- Foot of a six-axis floor robot. Datum: floor z = 0, vertical turning axis x = y = 0, x to the rear.
- Reducer above: seats at z = 130 in a Ø340 register, twelve M16 on Ø260, standing in grease.
- Cable tube Ø100 pressed in on the axis, z = 112 to 130; 88 mm way below.
- Turntable: skirt Ø536 down to z = 232, rim Ø650 from z = 268.
- Connector panel 300 x 164, centred at x = 448, z = 100. Battery panel 132 x 182 at x = 122, y = −318, z = 100.
- End stop: a dog 60 high from z = 200, on a Ø20 x 100 pin at x = 414. Its peg, 72 from the pin, swings ±37° and takes 32 kN at the drive's peak torque, and up to 100 kN in an overrun at full speed. The turntable's stop tab pushes it; the tab is 15 thick from z = 243 and reaches 392 from the axis.
- Loads: 18 kN m tilting, 11.4 kN m turning (36 for a moment in an overrun), into M20 floor anchors.
- Floor area 1.0 x 0.8 m; splashed water.
- 1,500 a year.

The base needs stiffness, closed rooms and many seats, so it is a hollow grey iron sand casting with walls of 16 to 22 mm. The one thin place is behind the dog's hub, where 4 to 5 mm are left; it only closes the pocket, and a shifted core may thin it further. At 1,500 a year the pattern and cores pay.

The reducer's floor is 30 mm thick, with a ring of 42 mm under its screws. The M16 holes go 33 mm deep plus a 4 mm drill point. They would break through the plain floor and leak grease; in the ring they stay blind.

Eight Ø24 anchor holes lie at (±300, ±232) and (±248, ±272) in a 34 mm foot. Tilting toward a corner pulls the worst anchor with 18,000,000 x √((300 / 606,000)² + (232 / 511,000)²) = 12.1 kN, which is light for M20. An overrun's 36 kN m puts 36,000,000 x 379 / 1,117,000 = 12.2 kN across it, which is light too.

The dog's pin sits in 19 mm of iron above the pocket and 18 mm below it, so it is held at both ends. Once its buffer has given 3 mm, the peg lands on the pocket's side. It meets only a band 18 mm high there, between the buffer's niche and the tab's slot, with 32 mm of iron behind it. That side is not yet worked out for 100 kN, and must be before the pattern is made. Panel pads stand proud for milling. A Ø10 hole drains the well outside, away from the wiring room.

The part in build123d (millimetres):

```python
"""Base."""

import math
from collections import namedtuple
from functools import cache
from build123d import *

PITCH = {4: 0.7, 5: 0.8, 6: 1, 8: 1.25, 10: 1.5, 12: 1.75, 16: 2, 20: 2.5}  # ISO 261
LEAD_IN = 0.8  # chamfer at the mouth of a seat and on turned edges
PRESS = 0.03  # a pressed shaft is so much over its bore
FIRM = 0.08  # the same for sleeves, bushes and rings, which have no key
HARD_OVER = 0.015  # a hardened m6 dowel is so much over its size; its seat is reamed under
DRAFT = 1.1  # degrees, on the castings' walls
DRILL_POINT = 0.3  # height of a 118 degree point, in diameters
FLIP = Rot(180, 0, 0)
BOTTOM = (Align.CENTER, Align.CENTER, Align.MIN)


def side(y, x=0, z=0):
    """A frame that looks toward -y; its sketches are drawn in x and z."""
    return Location(Plane((x, y, z), (1, 0, 0), (0, -1, 0)))


def end(x, y=0, z=0):
    """A frame that looks toward +x; its sketches are drawn in y and z."""
    return Location(Plane((x, y, z), (0, 1, 0), (1, 0, 0)))


def up(w):
    return Pos(0, 0, w)


def polar(radius, angle, centre=(0, 0)):
    return centre[0] + radius * math.cos(math.radians(angle)), centre[1] + radius * math.sin(math.radians(angle))


def ring(radius, count, first=0):
    return [polar(radius, first + 360 * k / count) for k in range(count)]


def corners(w, h, centre=(0, 0)):
    return [(centre[0] + a * w / 2, centre[1] + b * h / 2) for a, b in ((1, 1), (-1, 1), (-1, -1), (1, -1))]


def outline(points):
    """A polygon; a third number rounds that corner."""
    with BuildSketch() as sketch:
        with BuildLine():
            Polyline(*[p[:2] for p in points], close=True)
        make_face()
        for p in points:
            if len(p) > 2:
                fillet(sketch.vertices().sort_by_distance((*p[:2], 0))[0], p[2])
    return sketch.sketch


def belt(circles):
    """Arcs joined by tangents, anticlockwise round (x, y, radius); a negative radius is a hollow."""
    normals = []
    for (x0, y0, r0), (x1, y1, r1) in zip(circles, circles[1:] + circles[:1]):
        normals.append(math.degrees(math.atan2(y1 - y0, x1 - x0) - math.acos((r0 - r1) / math.hypot(x1 - x0, y1 - y0))))
    with BuildSketch() as sketch:
        with BuildLine():
            for k, (x, y, r) in enumerate(circles):
                enter, leave, following = normals[k - 1], normals[k], circles[(k + 1) % len(circles)]
                turn = (leave - enter) % 360 if r > 0 else -((enter - leave) % 360)
                ThreePointArc(*[polar(r, enter + turn * f, (x, y)) for f in (0, 0.5, 1)])
                Line(polar(r, leave, (x, y)), polar(following[2], leave, following))
        make_face()
    return sketch.sketch


def rounded(u0, u1, v0, v1, radius):
    with BuildSketch() as sketch:
        with Locations(((u0 + u1) / 2, (v0 + v1) / 2)):
            RectangleRounded(u1 - u0, v1 - v0, radius)
    return sketch.sketch


def slab(sketch, frame, thick, edge=0, foot=0, draft=0):
    """A sketch raised from a frame, with its far edge and its near edge rounded."""
    way = Vector(0, 0, math.copysign(1, thick))
    with BuildPart() as part:
        extrude(sketch, abs(thick), dir=way, taper=draft)
        for index, radius in ((-1, edge), (0, foot)):
            if radius:
                fillet(part.faces().sort_by(Axis((0, 0, 0), way))[index].edges(), radius)
    return part.part.moved(frame)


def drawn(sketch, frame, below, above, edge=0, foot=0, draft=DRAFT):
    """A casting's slab: the sketch lies on the mould's parting, and the walls lean in both ways from it."""
    with BuildPart() as part:
        if below:
            extrude(sketch, below, taper=draft)
            mirror(about=Plane.XY, mode=Mode.REPLACE)
        if above:
            extrude(sketch, above, taper=draft)
        for index, radius in ((-1, edge), (0, foot)):
            if radius:
                fillet(part.faces().sort_by(Axis.Z)[index].edges(), radius)
    return part.part.moved(frame)


def turned(profile, frame=Location()):
    """A profile of (radius, height) turned about the frame's z."""
    with BuildPart() as part:
        revolve(Plane.XZ * outline(profile), Axis.Z)
    return part.part.moved(frame)


def tube(outer, inner, low, high, frame=Location()):
    return turned([(inner / 2, low), (outer / 2, low), (outer / 2, high), (inner / 2, high)], frame)


def inside_corners(body, edges):
    """Those of the edges at which the body's faces meet in a hollow corner."""
    found, faces = [], [(face, set(face.edges())) for face in body.faces()]
    for edge in edges:
        normals = [face.normal_at(edge @ 0.5) for face, rim in faces if edge in rim]
        if len(normals) == 2 and normals[0].dot(normals[1]) < 0.97 and body.is_inside(edge @ 0.5 + (normals[0] - normals[1]).normalized() * 0.3):
            found.append(edge)
    return found


def blend(part, body, radius):
    """Adds a body to a casting, with a fillet where the two meet."""
    add(body)
    fillet(inside_corners(part.part, part.edges(Select.NEW)), radius)


Holes = namedtuple("Holes", "frame points d depth through tap pitch thread head sunk ream")
Seat = namedtuple("Seat", "frame steps inner")  # steps of (diameter, depth), depth 0 a face; inner: the cored hole in its floor, None if it runs through
Pad = namedtuple("Pad", "frame w h")  # a flat face
Groove = namedtuple("Groove", "frame bore")  # for a face O-ring
Back = namedtuple("Back", "frame outer inner")  # the back of a flange, faced down to the frame for the heads of its screws
Ledge = namedtuple("Ledge", "frame w h")  # a flat that the side of a 20 mm end mill cuts into a drafted face, from +y


def drilled(frame, points, d, depth, way=1, through=True, tap=0, pitch=0, thread=0, head=0, sunk=0, ream=False):
    if way < 0:
        frame, points = frame * FLIP, [(u, -v) for u, v in points]
    return Holes(frame, points, d, depth, through, tap, pitch, thread, head, sunk, ream)


def tapped(frame, points, size, thread, way=1, through=False, pitch=0, run_out=3, **more):
    """A blind hole is drilled run_out pitches deeper than its thread."""
    pitch = pitch or PITCH[size]
    return drilled(frame, points, round(size - pitch + 0.01, 1), thread + (0 if through else run_out * pitch), way, through, size, pitch, thread, **more)


def reamed(frame, points, d, depth, way=1, through=False):
    return drilled(frame, points, d, depth, way, through, ream=True)


def port(frame, points, depth, way=1, **more):
    """A grease port, M10 x 1."""
    return tapped(frame, points, 10, depth, way, through=True, pitch=1, **more)


def radial(radius, angle, z):
    """A frame on a cylinder about z that looks outward."""
    return Rot(0, 0, angle) * end(radius, 0, z)


def seat(frame, *steps, inner=None, way=1):
    return Seat(frame * FLIP if way < 0 else frame, steps, inner)


def hole_bodies(holes):
    r, mouth = holes.d / 2, (holes.tap or holes.d) / 2
    profile = [(0, 0), (holes.head / 2, 0), (holes.head / 2, -holes.sunk), (mouth, -holes.sunk)] if holes.sunk else [(0, 0), (mouth, 0)]
    if holes.through:
        profile += [(mouth, -holes.depth), (0, -holes.depth)]
    else:
        profile += [(mouth, -holes.thread), (r, -holes.thread)] if holes.tap else []
        profile += [(r, -holes.depth), (0, -holes.depth - DRILL_POINT * holes.d)]
    body = turned(profile)
    return [body.moved(holes.frame * Pos(u, v)) for u, v in holes.points]


def seat_body(a_seat):
    steps = [s for s in a_seat.steps if s[1]]
    mouth = steps[0][0] / 2
    profile = [(0, 0), (mouth + LEAD_IN, 0), (mouth, -LEAD_IN), (mouth, -steps[0][1])]
    for (_, above), (d, depth) in zip(steps, steps[1:]):
        profile += [(d / 2, -above), (d / 2, -depth)]
    return turned([*profile, (0, -steps[-1][1])], a_seat.frame)


def cuts(features):
    """What the machines take out for a list of features."""
    bodies = [seat_body(f) for f in features if isinstance(f, Seat) and f.steps[-1][1]]
    bodies += [groove(f.bore, 0, 1).moved(f.frame) for f in features if isinstance(f, Groove)]
    bodies += [tube(f.outer + 2, f.inner, 0, 8, f.frame) for f in features if isinstance(f, Back)]
    bodies += [slab(rounded(-f.w / 2 - 10, f.w / 2 + 10, 0, 24, 10), f.frame * side(f.h / 2), f.h) for f in features if isinstance(f, Ledge)]
    return bodies + [body for f in features if isinstance(f, Holes) for body in hole_bodies(f)]


CORD = 3  # of all O-rings


def groove(bore, z, way):
    """The groove of a face O-ring, sunk from z against way."""
    return tube(bore + 2 * CORD + 1, bore - 1, *sorted((z, z - way * 0.8 * CORD)))


Reducer = namedtuple("Reducer", "carrier body flange pilot low high top bore seals bolts screw output ways well dowels", defaults=((), 0, None))
J1_REDUCER = Reducer(340, 400, 450, 380, 100, 135, 160, 152, (314, 390), ring(212, 16, 11.25), 12, [(16, ring(130, 12, 15))], [(0, 92)])
DOG_BUFFER = (16, 8, 6, 10)
Socket = namedtuple("Socket", "size window bolts contacts")
BASE_SOCKET = Socket((43, 140, 28), (35, 108), corners(32, 130), (3, 13, 3))  # size 24 B, for motors and brakes
SIGNAL_SOCKET = Socket((43, 113, 28), (35, 82), corners(32, 103), (6, 12, 1.6))  # size 16 B, for encoders and tool
RISER_BUNDLE = 43
CLIP_LINING = 4


def clip_centre(bundle):
    return bundle / 2 + 17, 0, bundle / 2 + CLIP_LINING


BASE_FOOT = (700, 630, 34, 28)  # length, width, thickness, corner
BASE_TOP, BASE_RIM, BASE_WALL = 195, 228, 16
BASE_DRUM, BASE_WELL = 278, 256  # radii
BASE_FRONT, BASE_REAR, BASE_SIDE = (-365, 150), (445, 190), 190  # reach and half width of the four wings
BASE_FLOOR, BASE_UNDER, BASE_RING = 130, 100, 88  # the floor that carries the reducer, and the ring under its screws
ANCHORS = [(a * x, b * y) for x, y in ((300, 232), (248, 272)) for a, b in corners(2, 2)]
BATTERY_PANEL = (side(-BASE_FOOT[1] / 2 - 3, 122, 100), 132, 182)
REAR_PANEL = (end(BASE_REAR[0] + 3, 0, 100), 300, 164)
BATTERY_PANEL_BOLTS, REAR_PANEL_BOLTS = corners(112, 162), corners(280, 144) + [(0, 72), (0, -72)]
REAR_SOCKETS = [("Base socket", BASE_SOCKET, (-70, 0)), ("Signal socket", SIGNAL_SOCKET, (70, 0))]
FORK_PADS = [(-162, 315, 95), (407, 190, 90)]  # for the fork pockets of transport: x, the wall's y, z
FRONT_PADS = [end(BASE_FRONT[0] - 8, y, 85) * FLIP for y in (-100, 100)]
STOP_HOUSE = (334, 439, 100, 282)  # x from, x to, half width, top
STOP_SLOT, STOP_REACH, STOP_RECESS = (238, 265), 398, 7  # under each end of the slot the side is sunk
DOG_X = 414
DOG_Z = 200
DOG_HEIGHT = 60
DOG_HUB = 17
DOG_REACH = 72
DOG_PEG = 30
DOG_PIN = (20, 100)
DOG_SWING, DOG_GIVE = 37, 3  # the buffer gives so much before the dog lands on the iron
DOG_SHIM = (28, 20.1, 2)  # DIN 988; its thickness is picked to suit the cast pocket
PEG_X, PEG_Y = polar(DOG_REACH, 180 - DOG_SWING, (DOG_X, 0))  # with the dog on its buffer
DOG_ROOM, DOG_BUFFER_Z = PEG_Y + DOG_PEG / 2 + DOG_BUFFER[1], DOG_Z + 10  # half width at the buffers' feet
BASE_CLIP_AT = Pos(220, -clip_centre(RISER_BUNDLE)[0], BASE_UNDER) * Rot(0, 0, 90) * FLIP
J1_AT = up(BASE_FLOOR)
J1_SEAL, CABLE_BORE, CABLE_SEAT = (100, 120, 12), 88, 18  # the cable tube is pressed into the floor, and the seal runs on it
BASE_HOLDS = port(up(BASE_FLOOR), ring(215, 8, 22.5), BASE_FLOOR - BASE_UNDER)  # the casting is screwed down through them for milling; plugged after
WELL_DRAIN = drilled(radial(BASE_DRUM, 140, BASE_FLOOR + 5), [(0, 0)], 10, BASE_DRUM - BASE_WELL + 15)  # what splashes in under the turntable runs out here, and not into the wiring room
WEEP_HOLE = drilled(end(BASE_REAR[0] + 1), [(160, 5)], 4, BASE_WALL + 3)  # for the wiring room's condensate
PANEL_FACES = [Pad(frame, w + 14, h + 12) for frame, w, h in (BATTERY_PANEL, REAR_PANEL)]
BATTERY_OPENING, REAR_OPENING, SOCKET_ROOM = (-52, 52, -71, 14), (-120, 120, -56, 60), (26, 72)  # behind the panels
DOG_PIN_HOLE = reamed(Pos(DOG_X, 0, STOP_HOUSE[3]), [(0, 0)], DOG_PIN[0] + HARD_OVER - PRESS, DOG_PIN[1] + 2)
EARTH_HOLE = tapped(end(BASE_REAR[0] - 1), [(165, 50)], 6, BASE_WALL + 1, through=True)  # for the earth lead from the cabinet
J1_INLET = port(up(BASE_UNDER), J1_REDUCER.ways, BASE_FLOOR - BASE_UNDER, way=-1)  # grease rises from here through the reducer to the turret's plug
BASE_CUTS = [
    Pad(Pos((BASE_REAR[0] + BASE_FRONT[0]) / 2, 0) * FLIP, BASE_REAR[0] - BASE_FRONT[0] + 10, BASE_FOOT[1] + 10),
    seat(up(BASE_FLOOR + 4), (J1_REDUCER.carrier, 4), (J1_SEAL[0] - FIRM, 4 + CABLE_SEAT), inner=CABLE_BORE),
    *PANEL_FACES,
    BASE_HOLDS,
    WELL_DRAIN,
    WEEP_HOLE,
    drilled(up(BASE_FOOT[2]), ANCHORS, 24, BASE_FOOT[2]),
    EARTH_HOLE,
    tapped(J1_AT, J1_REDUCER.output[0][1], 16, 27),  # blind, for the screws stand in the grease
    tapped(BATTERY_PANEL[0], BATTERY_PANEL_BOLTS, 6, 13),
    tapped(REAR_PANEL[0], REAR_PANEL_BOLTS, 6, 13),
    *[tapped(side(way * (-y - 8), x, z), [(0, 30), (0, -30)], 12, 15, way) for x, y, z in FORK_PADS for way in (1, -1)],
    *[tapped(frame, [(0, 22), (0, -22)], 12, 15) for frame in FRONT_PADS],
    J1_INLET,
    tapped(BASE_CLIP_AT, [(0, 0)], 8, 16),
    *[tapped(side(way * (STOP_RECESS - STOP_HOUSE[2])), [(PEG_X, DOG_BUFFER_Z)], DOG_BUFFER[2], STOP_HOUSE[2] - STOP_RECESS - DOG_ROOM, way, through=True) for way in (1, -1)],
    DOG_PIN_HOLE,
]


def base_plan(inset):
    with BuildSketch() as sketch:
        add(outline(corners(2 * (BASE_SIDE - inset), BASE_FOOT[1] - 2 * inset)))
        for reach, half in (BASE_FRONT, BASE_REAR):
            add(outline(corners(abs(reach) - inset, 2 * (half - inset), (math.copysign(abs(reach) - inset, reach) / 2, 0))))
        if inset:
            Circle(BASE_DRUM - 4, mode=Mode.SUBTRACT)
        else:
            Circle(BASE_DRUM)
        fillet(sketch.vertices(), 5 if inset else 14)
    return sketch.sketch


@cache
def base_casting():
    length, width, thick, corner = BASE_FOOT
    x0, x1, half, top = STOP_HOUSE
    with BuildPart() as part:
        Box(2 * length, 2 * width, thick, align=BOTTOM)
        blend(part, drawn(base_plan(0), Location(), 0, BASE_TOP, edge=10), 8)
        with BuildSketch() as foot:
            Rectangle(length, width + 2)
            chamfer(foot.vertices(), corner)
            add(rounded(BASE_FRONT[0] - 1, 0, -BASE_FRONT[1] - 12, BASE_FRONT[1] + 12, 8))
            add(rounded(0, BASE_REAR[0] + 1, -BASE_REAR[1] - 1, BASE_REAR[1] + 1, 14))
        extrude(amount=BASE_TOP, taper=DRAFT, mode=Mode.INTERSECT)
        blend(part, turned([(0, BASE_TOP - 20), (BASE_DRUM - 5, BASE_TOP - 20), (BASE_DRUM - 6, BASE_TOP + 6), (BASE_DRUM - 10, BASE_RIM, 3), (0, BASE_RIM)]), 8)
        blend(part, slab(rounded(x0, x1, -half, half, 8), up(BASE_TOP - 12), top - BASE_TOP + 12, edge=5, draft=DRAFT), 8)
        for frame, w, h in (BATTERY_PANEL, REAR_PANEL):
            add(slab(rounded(-w / 2 - 3, w / 2 + 3, -h / 2 - 2, h / 2 + 2, 6), frame, -BASE_WALL - 6))
        for x, y, z in FORK_PADS:
            for way in (1, -1):
                add(slab(rounded(-21, 21, -66, 66, 6), side(way * (12 - y), x, z), way * 20, edge=3))
        add([slab(rounded(-21, 21, -42, 42, 6), frame * up(-20), 20, edge=3) for frame in FRONT_PADS])
        # the well, the room under its floor, the hollow wings and the ways for the cables
        add(turned([(0, BASE_FLOOR + 4), (185, BASE_FLOOR + 4), (190, BASE_FLOOR), (BASE_WELL - 6, BASE_FLOOR, 8), (BASE_WELL - 4, BASE_RIM + 1), (0, BASE_RIM + 1)]), mode=Mode.SUBTRACT)
        add(turned([(0, -1), (BASE_WELL, -1), (BASE_WELL - 2, BASE_UNDER, 8), (156, BASE_UNDER, 5), (152, BASE_RING, 3), (108, BASE_RING, 3), (104, BASE_UNDER, 5),
                    (CABLE_BORE / 2, BASE_UNDER, 6), (CABLE_BORE / 2, BASE_TOP), (0, BASE_TOP)]), mode=Mode.SUBTRACT)
        extrude(base_plan(BASE_WALL), BASE_TOP - BASE_WALL, taper=DRAFT, mode=Mode.SUBTRACT)
        add(slab(rounded(-110, 110, -30, 88, 20), end(200), 110), mode=Mode.SUBTRACT)
        add(slab(rounded(*REAR_OPENING, 12), REAR_PANEL[0], -BASE_WALL - 8), mode=Mode.SUBTRACT)
        add([slab(rounded(u - SOCKET_ROOM[0], u + SOCKET_ROOM[0], -SOCKET_ROOM[1], SOCKET_ROOM[1], 6), REAR_PANEL[0], -BASE_WALL - 8) for _, _, (u, _) in REAR_SOCKETS], mode=Mode.SUBTRACT)
        add(slab(rounded(*BATTERY_OPENING, 8), BATTERY_PANEL[0], -130), mode=Mode.SUBTRACT)
        # the slot that the stop tab runs through; the dog's pocket, with a boss for its pin and a niche for each buffer
        add(tube(2 * STOP_REACH, 2 * x0 - 30, *STOP_SLOT), mode=Mode.SUBTRACT)
        add([slab(rounded(x0 - 12, STOP_REACH - 10, DOG_Z + 3.5, STOP_SLOT[0] + 6, 3), side(way * (STOP_RECESS - half)), way * 12) for way in (1, -1)], mode=Mode.SUBTRACT)
        add(turned([(0, BASE_TOP - 30), (17, BASE_TOP - 30, 4), (19, BASE_TOP - 10), (0, BASE_TOP - 10)], Pos(DOG_X, 0)))
        land, pocket = PEG_Y + DOG_GIVE, up(DOG_Z - 0.2)
        add(slab(rounded(x0 - 12, PEG_X + 4, -land - DOG_PEG / 2, land + DOG_PEG / 2, 4), pocket, STOP_SLOT[0] - DOG_Z + 2), mode=Mode.SUBTRACT)
        add(slab(belt([(DOG_X, 0, DOG_HUB + 2.5), *[(PEG_X + 3, way * land, DOG_PEG / 2 + 0.1) for way in (1, -1)]]), pocket, DOG_HEIGHT + DOG_SHIM[2] + 0.8), mode=Mode.SUBTRACT)
        add(slab(rounded(PEG_X - 14, PEG_X + 14, -DOG_ROOM, DOG_ROOM, 3), pocket, 2 * (DOG_BUFFER_Z - DOG_Z)), mode=Mode.SUBTRACT)
    return part.part


with BuildPart() as part:
    add(base_casting())
    add(cuts(BASE_CUTS), mode=Mode.SUBTRACT)

result = part.part
```
